In a screen printer, two of these pull up the front of the screen holder as the print proceeds. Each hangs on a steel eccentric, 33.96 mm in diameter and 15.8 long, that turns half a turn at 30 rpm, and carries the holder by a steel shoulder pin of 10, 16 long, 115 below the eccentric's centre. It moves in a gap 16 wide between the holder and a bearing's flange, and a beam lies 35 above the eccentric's centre at its highest. The pull is 260 N at most, with wet prints below, so oil must not drip. We need 60 a year.

Both joints turn slowly under a light load and may not be oiled freely. The link is therefore phosphor bronze throughout and runs directly on the steel, with no bushes to press in. It is milled from bar, with a 34 mm and a 10 mm hole 115 apart.

Bearing pressure is low: 260 / (10 × 15) = 1.7 MPa on the pin and 0.5 on the eccentric.

It is 15 mm thick, which leaves 0.5 on each side in the gap, so the link floats and doesn't push the holder sideways. The metal round the large hole is 7 mm at its thinnest and ends 24 above the centre, 11 under the beam. Round the pin there are 8 mm. Straight tapering sides join the two ends.

A 0.5 mm lead-in on the large hole helps it onto the eccentric.

The model, in CadQuery:

```python
"""Peel link."""

import cadquery as cq

LEAD_IN = 0.5
MESH_Z = 980
PEEL_PIN_Z = MESH_Z + 25
PEEL_SHAFT_Z = 1125
PEEL_THROW = 5
ECCENTRIC_D = 34
PIVOT_D = 10


def make_peel_link():
    length = PEEL_SHAFT_Z - PEEL_THROW - PEEL_PIN_Z
    return (
        cq.Workplane("YZ")
        .polyline([(-27, 24), (-12, -length - 13), (12, -length - 13), (27, 24)])
        .close()
        .extrude(7.5, both=True)
        .edges("|X and >Z")
        .fillet(22)
        .edges("|X and <Z")
        .fillet(10)
        .faces("<X")
        .workplane(origin=(0, 0, 0))
        .cskHole(ECCENTRIC_D, ECCENTRIC_D + 2 * LEAD_IN, 90)
        .faces("<X")
        .workplane(origin=(0, 0, -length))
        .hole(PIVOT_D)
    )


result = make_peel_link()
```
